Each wheel of an underwater pool robot needs a fixed pin to turn on, 150,000 a year in all. Taking the middle of the wheel as datum, the hub is 19 mm long with a 5.24 mm bore, and plastic walls begin 10 mm to either side; they are 3 to 3.5 mm thick, with holes of 4.95 mm, and the pin goes in from one side only. It must neither turn nor creep out in chlorinated water, and in the worst case the wheel presses on it with 85 N.

Chlorinated water asks for 316 stainless, and a plain headed pin at 150,000 a year is work for a cold header: one blow forms the head, with no metal cut away.

The shank is 5 mm. Taken as a point load at the middle of a 23 mm span, 85 N gives 85 × 23 / 4 = 490 N mm, or 40 MPa, well within the steel.

It is 26 mm long under the head, enough to pass the first wall and the hub and enter the second wall. The head, 8 mm across and 1.5 mm high, stops it at the right depth. A smooth shank alone would have only 0.05 mm of squeeze in its hole, which the plastic loses in time as it creeps. So a knurl, 5.2 mm across the crests, is rolled on from 1 to 3 mm under the head. It bites about 0.12 mm deep into the first wall and ends short of the hub, so the pin stays still and the wheel turns on smooth steel. Its ridges run lengthwise and keep the pin from turning; the plastic closes round the plain neck behind their square ends and keeps it from creeping out. The tip tapers over 0.8 mm to find the far hole.

The part in build123d (millimetres):

```python
"""Axle. The origin is under its head, 13 to 13.6 mm from the wheel's middle, and the tip points to -z.
The knurl under the head grips the plastic."""

from build123d import *

AXLE_D = 5
AXLE_L = 26
AXLE_HEAD = (8, 1.5)
AXLE_KNURL = (1, 3, 5.2)  # where it begins and ends under the head, and its size across the crests
GROOVES, GROOVE = 24, 0.36  # the knurl's V grooves: their number, and the side of the square that cuts them


def pin_profile(d, length):
    """A headed pin, as radii and heights from its tip round to the middle of its head."""
    r, (head, height) = d / 2, AXLE_HEAD
    return [(0, -length), (r - 0.5, -length), (r, 0.8 - length), (r, 0), (head / 2, 0), (head / 2, height - 0.4), (head / 2 - 0.4, height), (0, height)]


d = AXLE_D
length = AXLE_L
start, end, crest = AXLE_KNURL

with BuildPart() as pin:
    with BuildSketch(Plane.XZ):
        Polygon(*pin_profile(d, length), align=None)
        # The knurl has a lead-in toward the tip and a square end toward the head, behind which the plastic closes
        Polygon((0, -end), (d / 2, -end), (crest / 2, 0.4 - end), (crest / 2, -start), (0, -start), align=None)
    revolve(axis=Axis.Z)
    with BuildSketch(Plane.XY.offset(-start)):
        with PolarLocations(crest / 2, GROOVES):
            Rectangle(GROOVE, GROOVE, rotation=45)
    extrude(amount=start - end, mode=Mode.SUBTRACT)

result = pin.part
```
